A toy quadcopter's battery is a module that the user slides in from the tail and takes out without tools; this piece is its open-topped body, closed later by a welded lid, and 200,000 are needed a year. It holds a cell of 8 × 20 × 40 mm that may swell by a tenth in thickness, with a 2 mm board and a contact block 11.5 × 4.4 × 5 mm ahead of it, whose ears stand out 1.2 mm a side behind the front wall, and at the tail a charging board of 20.4 × 6.5 mm with a USB socket 7.5 mm wide. From the module's front edge at floor level (x left, y to the tail), the bay is 22.9 mm wide and 11.3 high; its floor has a groove 2 mm wide and 1.9 deep at x = −6.5, clear from y = 30.3 to the tail, to let the module in one way only, a catch face at y = 51.5 between x = 5.4 and 8.7, and an opening for a finger from x = −2 to 5.4 behind y = 48.

ABS welds well to an ABS lid and is springy enough for a latch, so one moulding does both jobs. Walls of 0.9 mm and a height of 10 leave 8.9 mm over the cell's 0.2 mm tape, enough for a swollen cell. The outside is 22.5 mm wide at the floor, with 0.2 mm of play a side.

The latch is a beam across the tail's floor, 17.5 mm long, 4.5 wide and 2 thick, with a 0.8 mm barb. A button under it is pressed upward, square to the push that seats the module, so seating can't release it. With a rigid root the barb clears at about 7 N and 1.2 % strain. ABS that is bent at every change of battery should stay near that: a barb of 1.2 mm would take about 10 N and 1.8 %, which is too much. The real root gives a little, so I expect less; it needs testing.

A pointed key at x = −6.5 fits the groove one way round, and a lip at the tail gives the finger a pull. The openings for contacts, USB and leads run out to the rim, so the mould needs no slides. A 0.3 mm ridge on the rim starts the weld.

The model, in FreeCAD:

```python
"""Battery tray."""

import FreeCAD as App
import Part
from FreeCAD import Vector
from math import radians, tan

WALL = 1
DRAFT = 1
BLADE_DRAFT = 0.7  # on ribs, pins and blades of the moulds
SHUT_DRAFT = 3  # where the halves of a mould shut on each other
PLAY = 0.1
BAY_LEAD = 0.5
RIB_T = 0.9
BOARD_T = 0.8
CASE_WALL, CASE_W, CASE_L, CASE_H, CASE_ROUND, CASE_DRAFT, CASE_CORNER = 0.9, 22.5, 55.5, 10, 1.6, 0.6, 1.2
CASE_FILLET = CASE_WALL / 2
CASE_TOP_W = CASE_W + 2 * CASE_H * tan(radians(CASE_DRAFT))
BULKHEAD_Y = 47  # the cell's room is 20.7 wide and 8.9 high over the tape: it takes a cell of 20.5 that has swollen by a tenth
WELD_RIDGE_W = 0.4
WELD_RIDGE_H = 0.3
KEY_X = -6.5
KEY_W = 1.2
KEY_H = 1.5
KEY_FROM = 31.5
GRIP_W, GRIP_H = 18, 1.6
CELL_W = 20
LATCH_ROOT_X = -9.3
LATCH_TIP_X = 8.2
LATCH_W = 4.5
LATCH_T = 2
LATCH_SLIT = 1.1
LATCH_Y = BULKHEAD_Y + CASE_WALL + LATCH_SLIT
BARB_W, BARB_L, BARB_H, BARB_LAND = 2.3, 2.4, 0.8, 0.4  # a higher barb would strain the latch too far
PRESS_X, PRESS_W, PRESS_H = 2.2, 5.4, 3
OUTLET_SIZE = (11.5, 4.4, 5)
OUTLET_EAR = 1.2
CHARGER_Z = 4.2
CHARGE_LAMP_X, CHARGE_WINDOW_W = -6.5, 1.4
USB_SIZE = (7.5, 5, 2.5)


def rib(x, y, width, length, z0, z1, draft=BLADE_DRAFT):
    """A block that has its full size at z0 and narrows toward z1."""
    lean = abs(z1 - z0) * tan(radians(draft))
    way = 1 if z1 > z0 else -1
    block = Part.makeWedge(-width / 2, 0, -length / 2, lean - length / 2, lean - width / 2,
                           width / 2, abs(z1 - z0), length / 2, length / 2 - lean, width / 2 - lean)
    block.Placement = App.Placement(Vector(x, y, z0), App.Rotation(Vector(1, 0, 0), 90 * way))
    return block


def strip(way, *corners):
    """A profile on a plane, drawn out to both sides of it."""
    points = [Vector(*corner) - way * 0.5 for corner in corners]
    return Part.Face(Part.makePolygon(points + points[:1])).extrude(way)


def case(inset, y0, y1):
    """The tray's outside from y0 to y1, or the room that far inside it. Its front corners are cut back to find the bay."""
    corner, lean = (CASE_CORNER - 0.4 * inset) * (y0 < CASE_CORNER), (CASE_H - inset) * tan(radians(CASE_DRAFT))
    shape = rib(0, (y0 + y1) / 2, CASE_TOP_W - 2 * inset, y1 - y0 + lean, CASE_H, inset, CASE_DRAFT)
    low = [e for e in shape.Edges if abs(e.CenterOfMass.z - inset) < 0.01 and e.BoundBox.XLength < 0.01]
    shape = shape.makeFillet(CASE_ROUND - inset, low)
    for side in (1, -1) if corner else ():
        at = Vector(side * (CASE_TOP_W / 2 - inset - corner), y0 - lean / 2, CASE_H)
        waste = Part.makeBox(40, 40, 40, Vector(-20, -20, 0))
        waste.Placement = App.Placement(at, App.Rotation(Vector(0, 0, 1), Vector(side, -0.6, -0.015)))
        shape = shape.cut(waste)
    return shape.Solids[0]


def case_rooms():
    """For the cell and for the charging board, rounded where they meet the end walls."""
    rooms = []
    for y0, y1 in ((CASE_WALL, BULKHEAD_Y), (BULKHEAD_Y + CASE_WALL, CASE_L - CASE_WALL)):
        room = case(CASE_WALL, y0, y1)
        # all but the long edges and the rim
        ends = [e for e in room.Edges if e.BoundBox.YLength < 3 and e.CenterOfMass.z < CASE_H - PLAY]
        rooms.append(room.makeFillet(CASE_FILLET, ends))
    return rooms


def case_notches():
    """Open to the rim: for the blade socket, the USB socket, the charge lamp and the two charging leads."""
    deck, tail = CHARGER_Z + BOARD_T, CASE_L - CASE_WALL / 2
    places = [(0, CASE_WALL / 2, OUTLET_SIZE[0] + 2 * PLAY, CASE_H - OUTLET_SIZE[2]), (0, tail, USB_SIZE[0] + 2 * PLAY, deck - PLAY),
              (CHARGE_LAMP_X, tail, CHARGE_WINDOW_W, deck), (-CELL_W / 2 + 1.4, BULKHEAD_Y + CASE_WALL / 2, 2.4, CASE_H - 1.4)]
    return [rib(x, y, width, CASE_WALL + 0.4, z, CASE_H + 1, -SHUT_DRAFT) for x, y, width, z in places]


def latch_slit():
    y0, y1, end = LATCH_Y - LATCH_SLIT + PLAY, LATCH_Y + LATCH_W + LATCH_SLIT - PLAY, LATCH_TIP_X + LATCH_SLIT - PLAY
    return strip(Vector(0, 0, 2 * LATCH_T + 0.2), (LATCH_ROOT_X, y0, 0), (end, y0, 0), (end, y1, 0), (LATCH_ROOT_X, y1, 0),
                 (LATCH_ROOT_X, LATCH_Y + LATCH_W, 0), (LATCH_TIP_X, LATCH_Y + LATCH_W, 0), (LATCH_TIP_X, LATCH_Y, 0), (LATCH_ROOT_X, LATCH_Y, 0))


def press_hollow():
    return rib(PRESS_X, LATCH_Y + LATCH_W / 2, PRESS_W - 2.4, LATCH_W - 2.4, LATCH_T, WALL - PRESS_H, DRAFT)


middle, rim = LATCH_Y + LATCH_W / 2, (CASE_TOP_W - CASE_WALL) / 2
tray = case(0, 0, CASE_L)
tray = tray.makeChamfer(BAY_LEAD, [e for e in tray.Edges if abs(e.CenterOfMass.z) < 0.01 and e.CenterOfMass.y < 1])
for room in case_rooms():
    tray = tray.cut(room)

# the ridge that starts the weld, and melts into it
ridge = [(-WELD_RIDGE_W / 2, CASE_H), (WELD_RIDGE_W / 2, CASE_H), (0, CASE_H + WELD_RIDGE_H)]
for side in (1, -1):
    tray = tray.fuse(strip(Vector(0, CASE_L - 5, 0), *[(side * rim + x, CASE_L / 2, z) for x, z in ridge]))
for y in (CASE_WALL / 2, BULKHEAD_Y + CASE_WALL / 2, CASE_L - CASE_WALL / 2):
    tray = tray.fuse(strip(Vector(CELL_W - 0.6, 0, 0), *[(0, y + along, z) for along, z in ridge]))
for notch in case_notches():
    tray = tray.cut(notch)

for side in (1, -1):
    # ribs behind the blade socket's ears take the push of the blades, and ledges carry the charging board
    start = OUTLET_SIZE[0] / 2 + 2 * PLAY
    tray = tray.fuse(rib(side * (start + rim) / 2, CASE_WALL + OUTLET_EAR + 2 * PLAY + RIB_T / 2, rim - start, RIB_T + 0.1, CASE_WALL / 2, CASE_H - 1, CASE_DRAFT))
    tray = tray.fuse(rib(side * (rim - LATCH_ROOT_X) / 2, middle, rim + LATCH_ROOT_X, LATCH_W + 2 * LATCH_SLIT + CASE_WALL, CASE_WALL / 2 + 0.3, CHARGER_Z, CASE_DRAFT))

# the latch, with its barb and its hollow button
tray = tray.fuse(Part.makeBox(LATCH_TIP_X - LATCH_ROOT_X + 0.2, LATCH_W, LATCH_T, Vector(LATCH_ROOT_X - 0.2, LATCH_Y, 0)))
tray = tray.removeSplitter().cut(latch_slit())
catch = LATCH_Y + BARB_L
barb = [(LATCH_Y, 0), (catch, 0), (catch, -BARB_H), (catch - BARB_LAND, -BARB_H)]
tray = tray.fuse(strip(Vector(BARB_W, 0, 0), *[(LATCH_TIP_X - BARB_W / 2, y, z) for y, z in barb]))
tray = tray.fuse(rib(PRESS_X, middle, PRESS_W, LATCH_W, 0, -PRESS_H, 3))
tray = tray.cut(press_hollow())

# the key, off centre and pointed, and the lip that a finger pulls on
side = [(KEY_W / 2, BULKHEAD_Y), (KEY_W / 2, KEY_FROM + 2), (0.3, KEY_FROM)]
tray = tray.fuse(strip(Vector(0, 0, KEY_H), *[(KEY_X + x, y, -KEY_H / 2) for x, y in side], *[(KEY_X - x, y, -KEY_H / 2) for x, y in side[::-1]]))
tray = tray.fuse(rib(0, CASE_L - CASE_WALL / 2 - 0.05, GRIP_W, CASE_WALL, 0, -GRIP_H, CASE_DRAFT))

result = tray.removeSplitter()
Part.show(result)
```
